At each end of a battery drone, a plus and a minus bar share out the current of one battery. The bars lie parallel, 32 mm apart between centre lines, with the minus bar 14 mm higher. Positions are along the bar from its middle.

- Lugs with M6 screws and 14 mm palms. Plus: ±100, ±61 and −13. Minus: ±100, ±80 and +13. Some of the minus lugs reach across above the plus bar.
- Each lug and its spring washer are 4.5 mm thick together; the screws are 12 mm long.
- Two 4.2 mm screws at ±42 hold each bar to an insulating carrier.
- 380 A peak and 150 A in steady hover, at 66.6 V.
- Room: 22 mm wide, 240 mm long.
- Damp air and vibration. 400 bars a year.

Both poles can share one part. I drill the bar symmetrically with M6 threads at ±13, ±61, ±80 and ±100; each pole uses five of the eight and leaves the rest empty. There is then no left or right bar to mix up, and the minus lugs still pass clear of the plus screws.

The section is 15 × 6 mm of copper, cut by laser and tinned against corrosion. At peak it carries 380 / 90 = 4.2 A/mm², and 7 A/mm² beside an M6 hole. Hover is under half of that.

The 6 mm thickness also gives the terminal screws one diameter of thread, so no loose nuts are needed under the bar. Two 4.5 mm holes at ±42 take the carrier's screws. The corners are rounded to 3 mm.

The part in CadQuery (millimetres):

```python
"""Bus bar. One bar serves both poles; each uses five of its terminals, so that no lug lies over the other's screws"""

import cadquery as cq

SIDES = (-1, 1)  # right, left
CLEAR = {3: 3.4, 4: 4.5, 5: 5.5, 6: 6.6, 8: 9, 10: 11}  # clearance holes
BUS_W = 15
BUS_L = 220
BUS_T = 6
BUS_ARM_Y = 100
BUS_TIE_Y = (61, 80)
BUS_PACK_Y = 13
BUS_SCREWS = 42

result = (
    cq.Workplane("XY")
    .rect(BUS_W, BUS_L)
    .extrude(BUS_T)
    .edges("|Z")
    .fillet(3)
    .faces(">Z")
    .workplane(origin=(0, 0, BUS_T))
    .pushPoints([(0, side * BUS_SCREWS) for side in SIDES])
    .hole(CLEAR[4])
    .faces(">Z")
    .workplane(origin=(0, 0, BUS_T))
    .pushPoints([(0, side * y) for side in SIDES for y in (BUS_ARM_Y, *BUS_TIE_Y, BUS_PACK_Y)])
    .hole(6)
)
```
